In each pole of a 125 A breaker a conductor joins the line terminal to the fixed contact. Measured from the case centre and the panel, an M8 bolt clamps the cable lug at 57.8 along on a face 24 up. The contact, 8 mm square, is brazed at 32 along on a face 15 up and looks away from the panel. An arm takes the current on toward the load end, and the arc must be driven the other way, into plates lying 26 to 41 along. The conductor rests on a floor 6 up, held by an M3 screw from behind at 36.5. A 236 N cable pull must not load that screw: the base offers two keys, 51.1 to 53.3 along, starting 5.7 either side of the middle. A baffle stands at 42.5 to 43.5, from 12.3 up. The terminal pocket is 16.2 wide. 400,000 a year.

Current that runs outward just under the contact pushes the arc outward. The strap therefore drops from the terminal, passes beneath the contact along the floor and comes back over itself in a U. Its end runs on to 40.5 as a rail for the arc, short of the baffle.

It is stamped and bent from copper ETP and plated with silver for the joints. A section of 14.4 × 2.5 = 36 mm² carries 125 A at 3.5 A/mm². Notches for the keys narrow it to 28 mm², or 4.5 A/mm², for only 2.4 mm. The keys then take the cable's pull.

Inside bends are 2 mm, 0.8 of the thickness. A collar 1 mm high is drawn up at the screw, so the M3 thread is 3.5 long, or seven turns, without a nut.

The part in build123d (millimetres):

```python
"""Line strap."""

from build123d import *

DRAFT = 0.5
PAD = 6
BOLT_U = 57.8
TERMINAL = 24
KEY_X = 5.6
KEY_U = (51, 53.4)
STRAP_W, STRAP_T, STRAP_R, STRAP_END, RISER_U = 14.4, 2.5, 2, 64.6, 47.6
LOOP_U, RUNNER_U, STRAP_SCREW_U, COLLAR_H = 27.5, 40.5, 36.5, 1
LOOP_TOP = PAD + 2 * (STRAP_T + STRAP_R)
STEEL_T = 1.2
SUB = Mode.SUBTRACT


def outline(*corners):
    """A face through corners (a, b) or (a, b, radius)."""
    with BuildSketch() as sketch:
        Polygon(*[corner[:2] for corner in corners], align=None)
        for corner in corners:
            if corner[2:]:
                fillet(sketch.vertices().sort_by_distance((*corner[:2], 0))[0], corner[2])
    return sketch.sketch


def side(face, x0, x1, mode=Mode.ADD):
    """A side view (u, h), extruded across."""
    return extrude(Plane.YZ.offset(x0) * face, x1 - x0, dir=(1, 0, 0), mode=mode)


def drafted(plan, h0, h1, mode=Mode.ADD, taper=DRAFT):
    """A plan view, extruded from h0 and narrowing toward h1."""
    start, solids = Plane.XY.offset(h0), []
    for face in plan.faces():
        solid = Solid.extrude(start * face, (0, 0, h1 - h0))
        walls = solid.faces().filter_by(lambda wall: abs(wall.normal_at().Z) < 0.5)
        solids.append(solid.draft(walls, start, taper if h1 > h0 else -taper) if taper else solid)
    add(solids, mode=mode)


def block(xs, us, h0, h1, radius=0, mode=Mode.ADD, taper=DRAFT):
    with BuildSketch() as plan, Locations((sum(xs) / 2, sum(us) / 2)):
        size = abs(xs[1] - xs[0]), abs(us[1] - us[0])
        RectangleRounded(*size, radius) if radius else Rectangle(*size)
    drafted(plan.sketch, h0, h1, mode, taper)


def post(places, d, h0, h1, mode=Mode.ADD, taper=DRAFT):
    with BuildSketch() as plan, Locations(*places):
        Circle(d / 2)
    drafted(plan.sketch, h0, h1, mode, taper)


def tapped_collar(u, t=STEEL_T):
    post([(0, u)], 3 + t, PAD + t, PAD + t + COLLAR_H, taper=0)
    post([(0, u)], 3, PAD, PAD + t + COLLAR_H, SUB, 0)  # M3


def terminal_cuts(end):
    """The bolt's hole and the notches for the keys."""
    post([(0, end * BOLT_U)], 8.4, TERMINAL, TERMINAL - STRAP_T, SUB, 0)
    for edge in (-1, 1):
        block((edge * KEY_X, edge * STRAP_W), [end * u for u in KEY_U], TERMINAL, TERMINAL - STRAP_T, mode=SUB, taper=0)


def hairpin(centre, r, t, angle):
    """A bend of 180 degrees that bulges toward `angle`."""
    with BuildSketch() as ring:
        Circle(r + t)
        Circle(r, mode=SUB)
        split(bisect_by=Plane.YZ)
    return Pos(centre) * Rot(0, 0, angle) * ring.sketch


t, r, inner = STRAP_T, STRAP_R, RISER_U - STRAP_T
with BuildSketch() as view:
    add(outline((STRAP_END, TERMINAL), (inner, TERMINAL, r + t), (inner, PAD + t, r), (LOOP_U, PAD + t), (LOOP_U, PAD), (RISER_U, PAD, r + t), (RISER_U, TERMINAL - t, r), (STRAP_END, TERMINAL - t)))
    add(outline((LOOP_U, LOOP_TOP - t), (RUNNER_U, LOOP_TOP - t), (RUNNER_U, LOOP_TOP), (LOOP_U, LOOP_TOP)))
    add(hairpin((LOOP_U, PAD + t + r), r, t, 180))
with BuildPart() as part:
    side(view.sketch, -STRAP_W / 2, STRAP_W / 2)
    terminal_cuts(1)
    tapped_collar(STRAP_SCREW_U, t)

result = part.part
```
